- Lower half of a toy handset: holds the cells and backs the keys.
- Datum: table, 32.7 behind the tip; x to the tip, z up, mm.
- Upper half: seam z 7.5, 54.9 x 54, rim 1.0 thick; bosses for 1.7 x 6 screws at (22.6, 0), z 10.4, and (-12.8, ±20), z 9.6; 1.35 pegs down to z 8.6 at (-4, 3.2) and (8.5, -5.3); a 2.2 post down to z 7.35 at (-13, 15.05), which keeps the door's nut in.
- Board: underside z 9.6, x -6.2 forward. Thumbs press it with 2 N at (8.7, 4.3), (0.7, 8.5), (0.7, -2.3) and (-3.3, -10.3).
- Side switch under the board, 6.7 x 2.6 x 1.4, middle of its face at (10.5, 11.6), along the flank; its knob reaches out over the lip, down to z 8.35.
- Two leads from the contacts to a plug and socket under the board, mouth at (3.4, 0.5), down to z 6.7; their slack lies folded below.
- Three LR44 cells, 11.6 x 5.4 each, stacked along y at x -13. At each end a sprung contact, 6.4 wide, pushes with 2.3 N.
- Door from below: 11.9 x 18.9 x 1.1, two hooks at -y, M1.6 screw at (-13, 13.15) into a steel nut, 3.2 across flats.
- 3 mm emitter on the seam at the tip, flange at x 29.1.
- 200,000 a year.

The cell stack is 16.2 mm long. A bay of 12 x 19 mm leaves 1.4 mm at each end for the contacts' springs, and fixed holders stop a cell before it flattens one. The bay is a round vault moulded with the case, with the polarity sunk in its roof. Contacts and nut push in from above, the door closes from below, and the tool pulls straight.

The floor is 1.4 mm thick. Hollow towers sink the screw heads to z 8.6, so 6 mm screws reach well into the upper bosses.

Two 3.0 mm posts take the pegs and carry the board. Three 2.2 mm posts stand under three of the keys, so the board does not bend there under a thumb. The fourth key lies roughly between the pegs.

A rib ends 0.15 mm behind the emitter and backs it against a knock. A lip 0.9 mm high aligns the halves. The emitter's hole is half round below the seam and opens straight up through the lip, 3.1 mm wide. A fully round hole would narrow to 2.5 mm at the lip's top, z 8.4: the 3 mm emitter could not enter as the halves close, and the lip would hook over the tool. ABS takes the drops.

CAD program (CadQuery, mm):

```python
"""Remote bottom."""

import math
import cadquery as cq

DRAFT = 0.7
RIB = 1.0
LEAD_IN = 0.3  # on the contacts' holders, the trough, the peg holes and the nut's pocket
CLEAR_D = 1.9
WELL_D = 3.5
PEG_HOLE_D = 1.5
POST_D = 3.0
CELL_H = 5.4
CELLS = 3
BAY_W, BAY_L, CELL_Z = 12, 19, 7
SIGN_L, SIGN_W, SIGN_Y, SIGN_DEEP = 3, 0.8, 5.5, 0.25  # polarity, sunk in the bay's roof
DOOR_GAP = 0.1
TAB_D = 5.3
TAB_H = 3.2
NUT_AF = 3.2
NUT_Z = 5.6
NUT_BOSS_D = 5.5
NUT_BOSS_TOP = 7.2
NUT_PINCH = 0.08
STRIP_T = 0.2
LEAF_R = 0.8
CONTACT_W = 6.4
CONTACT_FOOT = -4.9
TAG_Y = 6
HOLDER_T, HOLDER_Z, RAIL_W, RAIL_TOP, RAIL_GAP = 1.2, 1.2, 1.1, 4.8, 0.1
LEAF_HIGH = (BAY_L - CELLS * CELL_H) / 2
TIP_X, CORNER_AT, CORNER_R, BACK_X = 27, (-13, 21.3), 5.7, -22.2
REMOTE_H, SEAM, TOP_LEAN, TOP_EDGE_R, BOTTOM_LEAN, BOTTOM_EDGE_R = 16, 7.5, 11, 3.6, 1.5, 1.5
CASE_T, RIM_T, LIP_T, LIP_H, LIP_GAP = 1.4, 1, 0.8, 0.9, 0.15
FLANK = math.degrees(math.atan2(CORNER_AT[1], TIP_X - CORNER_AT[0]))
LED_HOLE_D = 3.1
EMITTER_X = 29.1
REMOTE_BOARD_Z = 9.6
REMOTE_BOARD_INSET = 2.4
REMOTE_PEGS = [(-4, 3.2), (8.5, -5.3)]
KEY_POSTS, KEY_POST_D = [(8.8, 4.2), (1.2, 9), (-3.6, -10.3)], 2.2  # under the keys that lie far from the pegs
REMOTE_SCREWS, REMOTE_SEAT = [(22.6, 0), (-12.8, 20), (-12.8, -20)], REMOTE_BOARD_Z - RIB
REMOTE_BAY_X = -13
REMOTE_TAB, REMOTE_TONGUES = (90, BAY_L / 2), [(-90, BAY_L / 2, x, 2) for x in (-4.9, 4.9)]
REMOTE_SOCKET = (3.4, 0.5, 180)
TROUGH_X, TROUGH_W, TROUGH_TOP = (1, 6), 2, 5.5  # keeps the leads' slack clear of the posts
CHANNEL_ALONG = 20
CHANNEL_BODY = (6.7, 2.6, 1.4)
CHANNEL_INSET = 0.8


def slope(height, angle=DRAFT):
    return abs(height) * math.tan(math.radians(angle))


def turned(angle, x, y=0):
    """A place at x, y in a frame turned about z."""
    return cq.Location((0, 0, 0), (0, 0, 1), angle) * cq.Location((x, y, 0))


def rib(x0, x1, y0, y1, root, end, tip=0):
    """A drafted rib or pocket: its sizes hold at its free end, and it widens toward its root. tip chamfers that end."""
    levels = [(root, slope(end - root)), (end - math.copysign(tip, end - root), 0), (end, -tip)][:3 if tip else 2]
    wires = [
        cq.Workplane("XY", origin=((x0 + x1) / 2, (y0 + y1) / 2, z))
        .rect(abs(x1 - x0) + 2 * grow, abs(y1 - y0) + 2 * grow)
        .val()
        for z, grow in levels
    ]
    return cq.Workplane(obj=cq.Solid.makeLoft(wires, True))


def boss(places, d, root, end, tip=0, mouth=0):
    """Drafted round bosses or cored holes, d across at the free end. tip chamfers that end, and mouth flares the root."""
    way, wide = math.copysign(1, end - root), d / 2 + slope(end - root)
    levels = [(wide + mouth, root), (wide, root + way * mouth), (d / 2, end - way * tip), (d / 2 - tip, end)]
    one = (
        cq.Workplane("XZ")
        .polyline([(0, root), *dict.fromkeys(levels), (0, end)])
        .close()
        .revolve(360, (0, 0, 0), (0, 1, 0))
        .val()
    )
    return cq.Workplane("XY").pushPoints(places).eachpoint(lambda place: one.moved(place), True)


def arch(x, z, radius, y0, y1, foot):
    """A round-topped vault about the y direction, drafted down to its foot."""
    wide, long = slope(z - foot), slope(z + radius - foot)
    vault = (
        cq.Workplane("XZ", origin=(0, y1 + long, 0))
        .moveTo(x + radius, z)
        .threePointArc((x, z + radius), (x - radius, z))
        .lineTo(x - radius - wide, foot)
        .lineTo(x + radius + wide, foot)
        .close()
        .extrude(y1 - y0 + 2 * long)
    )
    return vault.intersect(
        rib(x - radius - 1, x + radius + 1, y0 + slope(radius + 1), y1 - slope(radius + 1), foot, z + radius + 1)
    )


def screw_towers(body, places, belly, seat):
    """Hollow towers that sink the case screws' heads."""
    return (
        body.union(boss(places, WELL_D + 2 * RIB - 0.2, belly + RIB / 2, seat + RIB))
        .cut(boss(places, WELL_D, belly, seat))
        .cut(boss(places, CLEAR_D, seat, seat + RIB))
    )


def tab_at(tab):
    way, edge = tab
    return turned(way, edge + RIB + TAB_D / 2)


def tab_shape(tab, grow, height):
    """The door's screw tab."""
    r, back = TAB_D / 2 + grow, TAB_D / 2 + RIB + 0.3
    return (
        cq.Workplane(cq.Plane(tab_at(tab)))
        .moveTo(0, -r)
        .threePointArc((r, 0), (0, r))
        .lineTo(-back, r)
        .lineTo(-back, -r)
        .close()
        .extrude(height, taper=DRAFT)
    )


def bay_walls(tab):
    return (
        arch(0, CELL_Z + SIGN_DEEP, BAY_W / 2 + RIB, -BAY_L / 2 - RIB - 0.1, BAY_L / 2 + RIB + 0.1, 0)
        .union(tab_shape(tab, RIB + DOOR_GAP, TAB_H + RIB))
        .union(boss([tab_at(tab).toTuple()[0][:2]], NUT_BOSS_D, TAB_H, NUT_BOSS_TOP))
    )


def polarity_signs():
    """A plus, a cell and a minus, sunk in the roof of the bay."""
    signs = (
        cq.Workplane("XY", origin=(0, 0, CELL_Z))
        .pushPoints([(0, SIGN_Y), (0, -SIGN_Y)])
        .rect(SIGN_L, SIGN_W)
        .extrude(BAY_W)
        .pushPoints([(0, -SIGN_Y)])
        .rect(SIGN_W, SIGN_L)
        .extrude(BAY_W)
        .pushPoints([(0, 0)])
        .rect(2 * SIGN_L - SIGN_W, SIGN_L - SIGN_W)
        .extrude(BAY_W)
        .pushPoints([(0, (SIGN_L - SIGN_W) / 2)])
        .rect(SIGN_L, SIGN_L - SIGN_W)
        .extrude(BAY_W)
    )
    roof = cq.Workplane("XZ", origin=(0, BAY_L / 2, CELL_Z)).circle(BAY_W / 2 + SIGN_DEEP).extrude(BAY_L)
    return signs.intersect(roof)


def bay_room(tab, tongues, floor):
    """What the core takes out from below: the bay, the tab's pocket and the tongues' notches."""
    room = (
        arch(0, CELL_Z, BAY_W / 2, -BAY_L / 2, BAY_L / 2, 0)
        .union(polarity_signs())
        .union(tab_shape(tab, DOOR_GAP + 0.05, TAB_H))
    )
    half = CONTACT_W / 2 + RIB + 0.1
    for side in (1, -1):  # holders of the contacts; they stop a cell before it flattens a leaf
        room = room.cut(
            rib(-half, half, side * (BAY_L / 2 - HOLDER_T), side * (BAY_L / 2 + RIB - 0.15), CELL_Z + BAY_W / 2 + RIB, HOLDER_Z, tip=LEAD_IN)
        )
    for way, edge, offset, width in tongues:
        room = room.union(
            cq.Workplane(cq.Plane(turned(way, edge - LEAF_HIGH, offset)))
            .box(LEAF_HIGH + RIB + 0.2, width + 0.3, floor + RIB + 0.1, centered=(False, True, False))
        )
    return room


def bay_openings(tab):
    """What the cavity takes out from above: a slot with a ledge and two rails for each contact, a step for its tag, and the pocket of the door's nut."""
    roof, ledge, half = CELL_Z + SIGN_DEEP + BAY_W / 2 + RIB + 0.1, CELL_Z + CONTACT_FOOT, CONTACT_W / 2 + 0.03
    nut_plane = cq.Plane(tab_at(tab))
    openings = cq.Workplane(nut_plane).circle(CLEAR_D / 2).extrude(NUT_Z)
    back = BAY_L / 2 - slope(CONTACT_FOOT)
    half_up, back_up = half + slope(RAIL_TOP - ledge), back + slope(RAIL_TOP - ledge)
    for side in (1, -1):
        openings = (
            openings.union(rib(-half, half, side * (back - STRIP_T - RAIL_GAP), side * back, roof, ledge))
            .union(rib(RAIL_W - half, half - RAIL_W, side * (back - LEAF_HIGH), side * back, roof, ledge))
            .union(rib(-half_up, half_up, side * (back - LEAF_HIGH - 0.1), side * back_up, roof, RAIL_TOP))
            .union(rib(-BAY_W / 2, BAY_W / 2, side * (back - LEAF_HIGH - 0.3), side * (BAY_L / 2 + RIB + 0.5), roof, CELL_Z + TAG_Y - LEAF_R - LEAD_IN))
        )
    tight, wide = NUT_AF - NUT_PINCH, NUT_AF + 2 * LEAD_IN
    levels = ((NUT_Z, tight), (NUT_BOSS_TOP - LEAD_IN, tight), (NUT_BOSS_TOP, wide - NUT_PINCH), (NUT_BOSS_TOP + 2, wide))
    hexagons = [
        cq.Workplane(nut_plane).workplane(offset=z).polygon(6, flats / math.cos(math.pi / 6)).val()
        for z, flats in levels
    ]
    return openings.union(cq.Workplane(obj=cq.Solid.makeLoft(hexagons, True)))


REMOTE_BAY = (REMOTE_BAY_X, 0, 0)
CHANNEL = cq.Location((TIP_X, 0, REMOTE_BOARD_Z)) * turned(-FLANK, 0) * cq.Location((-CHANNEL_ALONG, CORNER_R - REMOTE_BOARD_INSET - CHANNEL_INSET, 0))


def wedge(inset, z=0):
    """The outline at the seam, drawn in by inset: two straight flanks, a bowed back and three round corners."""
    x, y = CORNER_AT
    return (
        cq.Workplane("XY", origin=(0, 0, z))
        .moveTo(x, -y)
        .lineTo(TIP_X, 0)
        .lineTo(x, y)
        .threePointArc((BACK_X + CORNER_R, 0), (x, -y))
        .close()
        .offset2D(CORNER_R - inset, "arc")
    )


def upper_body(inset):
    """The top half's outside, or with inset the room in it."""
    body = wedge(inset, SEAM).extrude(REMOTE_H - SEAM - inset, taper=TOP_LEAN)
    return body.faces(">Z").edges().fillet(TOP_EDGE_R - inset)


def lower_body(inset, floor):
    """The bottom half's outside, or with inset and floor the room in it."""
    outlines = [wedge(inset + slope(SEAM - floor, BOTTOM_LEAN), floor).val(), wedge(inset, SEAM).val()]
    body = cq.Workplane(obj=cq.Solid.makeLoft(outlines, True))
    return body.faces("<Z").edges().fillet(max(BOTTOM_EDGE_R - inset, 0.5))


def emitter_hole():
    """Half round below the seam, and open straight up through the lip, so that the emitter enters as the halves close."""
    rise = LIP_H + 0.2
    return (
        cq.Workplane("YZ", origin=(TIP_X + CORNER_R - 2.5, 0, SEAM + rise / 2))
        .slot2D(rise + LED_HOLE_D, LED_HOLE_D, 90)
        .extrude(5)
    )


# its rear corners lean in with the top's wall
bay = (
    lower_body(0, 0)
    .union(upper_body(CASE_T + LIP_GAP))
    .intersect(bay_walls(REMOTE_TAB).translate(REMOTE_BAY))
)

p = lower_body(0, 0).faces(">Z").edges().chamfer(0.15)
p = p.union(wedge(RIM_T + LIP_GAP, SEAM).extrude(LIP_H, taper=TOP_LEAN))
p = p.cut(
    cq.Workplane(cq.Plane(CHANNEL * cq.Location((0, 0, SEAM + 0.5 - REMOTE_BOARD_Z))))
    .box(CHANNEL_BODY[0] + 1, 5, 1, centered=(True, False, False))
)

# Inside and underside
p = p.cut(lower_body(RIM_T + LIP_T + 0.1, CASE_T))
p = p.cut(wedge(RIM_T + LIP_T + 0.1, SEAM).extrude(LIP_H))
p = p.union(bay)
p = screw_towers(p, REMOTE_SCREWS, 0, REMOTE_SEAT)
p = p.union(boss(REMOTE_PEGS, POST_D, CASE_T, REMOTE_BOARD_Z))
p = p.union(boss(KEY_POSTS, KEY_POST_D, CASE_T, REMOTE_BOARD_Z))
p = p.union(rib(REMOTE_SCREWS[0][0] + WELL_D / 2 + 0.3, EMITTER_X - 0.15, -0.6, 0.6, CASE_T, SEAM + 1))  # backs the emitter against a knock
x, y = REMOTE_PEGS[0]
p = p.union(rib(REMOTE_BAY_X, x, y - POST_D / 2 + 0.2, y + POST_D / 2 - 0.2, CASE_T, REMOTE_BOARD_Z - 0.1))  # ties this post to the bay
tie = (  # and the bay to the back
    cq.Sketch()
    .face(wedge(CASE_T / 2).val())
    .push([(REMOTE_BAY_X - BAY_W / 2, 0)])
    .rect(BAY_W, BAY_L + RIB, mode="i")
)
p = p.union(cq.Workplane("XY", origin=(0, 0, CASE_T)).placeSketch(tie).extrude(SEAM - CASE_T, taper=DRAFT))
for side in (1, -1):
    y = REMOTE_SOCKET[1] + side * TROUGH_W / 2
    p = p.union(rib(*TROUGH_X, y, y + side * RIB, CASE_T, TROUGH_TOP, tip=LEAD_IN))
p = p.cut(boss(REMOTE_PEGS, PEG_HOLE_D - 0.1, REMOTE_BOARD_Z, CASE_T, mouth=LEAD_IN))
p = p.cut(bay_room(REMOTE_TAB, REMOTE_TONGUES, CASE_T).translate(REMOTE_BAY))
p = p.cut(bay_openings(REMOTE_TAB).translate(REMOTE_BAY))
p = p.cut(emitter_hole())

result = p
```
